- Keeps a gripper's jaw carrier from rolling about its main guide rod, and ends the jaw's opening softly.
- Datum: the carrier's outer face; distances toward the body in mm.
- Carrier: recess 3.4 dia., 1.1 deep, then a slot 2.0 wide to 6.0. A jaw plate closes the recess at 0.
- Body: two bushes of 2.0 bore. With the jaw open, the near one starts at 11.4 and the far one's outer face is at 31.6. The carrier travels 4.5 toward the body.
- An O-ring 1.8 x 1 and a clip DIN 6799 1.5, 0.4 thick, sit behind the far bush.
- With both jaws shut, the opposite jaw's plate stands at 34.0.
- Loads: about 25 N sideways at the carrier in a crash; 4 N along the rod at each opening, 15 N if the machine blows air in.
- 400 a year; indoors, lightly oiled.

The rod must slide in its bushes but may float in the carrier, so it has a loose head instead of a press fit. The head is 2.8 mm across and 1 mm thick, with 0.1 mm of end play under the jaw plate. The plate holds it in without any further fastening.

The shaft is 1.97 mm. In a crash 25 N acts 7.6 mm from the near bush, which gives 25 x 7.6 / 0.75 mm³ = 250 MPa. Hardened 420 carries that easily, and it wears well against the bushes.

I cut it from drawn bar and turn the clip's groove and a relief groove while the steel is soft. Then it is hardened and plunge ground up to the head. The relief is 0.5 mm wide and 1.77 mm in diameter and lies right under the head, where the wheel's edge runs out in it. Without it the wheel leaves a radius of about 0.2 mm in the corner, which rides on the edge of the carrier's slot and lifts the head by 0.12 mm, more than its 0.1 mm of end play. The slot bears on the shaft beyond the relief, so the crash doesn't bend the rod there.

The clip's groove is 1.5 mm in diameter and lies just behind the O-ring. The rod ends 0.7 mm past the clip, at 33.7, which keeps 0.3 mm clear of the opposite jaw.

The model, in FreeCAD:

```python
"""Stop rod. Its origin is on the carrier's outer face."""

import FreeCAD as App
import Part
from FreeCAD import Vector

PLAY = 0.03  # running fits, off the shaft
LEAD = 0.3  # lead-in of bores and spigots
BREAK = 0.15  # broken edges and the lead-in of small holes
STROKE = 4.5  # each jaw
BODY_L = 22
ORING_CORD = 1
ROD_END = 0.2
STOP_ROD_D = 2
STOP_HEAD_D, STOP_HEAD_H, STOP_HEAD_PLAY = 2.8, 1, 0.1  # shut in under the jaw
STOP_RELIEF_D, STOP_RELIEF_W = 1.77, 0.5  # right under the head, for the grinding wheel's edge
CLIP_GROOVE_D = 1.5
CLIP_T = 0.4
CLIP_PLAY = 0.05
CLIP_END = 0.7
BUSH_FLANGE_T = 0.5
STOP_SPOT = 1.4
CARRIER_T = 6
FACE_Y = BODY_L / 2 + STROKE + CARRIER_T  # where carrier and jaw meet
BUFFER_AT = FACE_Y + BODY_L / 2 - STOP_SPOT + BUSH_FLANGE_T
CLIP_AT = BUFFER_AT + ORING_CORD
STOP_ROD_END = CLIP_AT + CLIP_T + CLIP_END


def stop_rod_profile():
    """The outline (r, z) from the carrier's outer face, without the clip's groove."""
    head, run, under = STOP_HEAD_D / 2, (STOP_ROD_D - PLAY) / 2, STOP_HEAD_PLAY + STOP_HEAD_H
    relief, ground = STOP_RELIEF_D / 2, under + STOP_RELIEF_W  # the ground shaft starts behind the relief
    return [(head - BREAK, STOP_HEAD_PLAY), (head, STOP_HEAD_PLAY + BREAK), (head, under), (relief, under), (relief, ground), (run, ground),
            (run, STOP_ROD_END - LEAD), (run - ROD_END, STOP_ROD_END)]


outline = [(0, STOP_HEAD_PLAY), *stop_rod_profile(), (0, STOP_ROD_END), (0, STOP_HEAD_PLAY)]
profile = Part.Face(Part.makePolygon([Vector(r, 0, z) for r, z in outline]))
rod = profile.revolve(Vector(0, 0, 0), Vector(0, 0, 1), 360)

groove_at, groove_w = Vector(0, 0, CLIP_AT - CLIP_PLAY), CLIP_T + CLIP_PLAY
groove = Part.makeCylinder(STOP_ROD_D, groove_w, groove_at).cut(Part.makeCylinder(CLIP_GROOVE_D / 2, groove_w, groove_at))

result = rod.cut(groove)
Part.show(result)
```
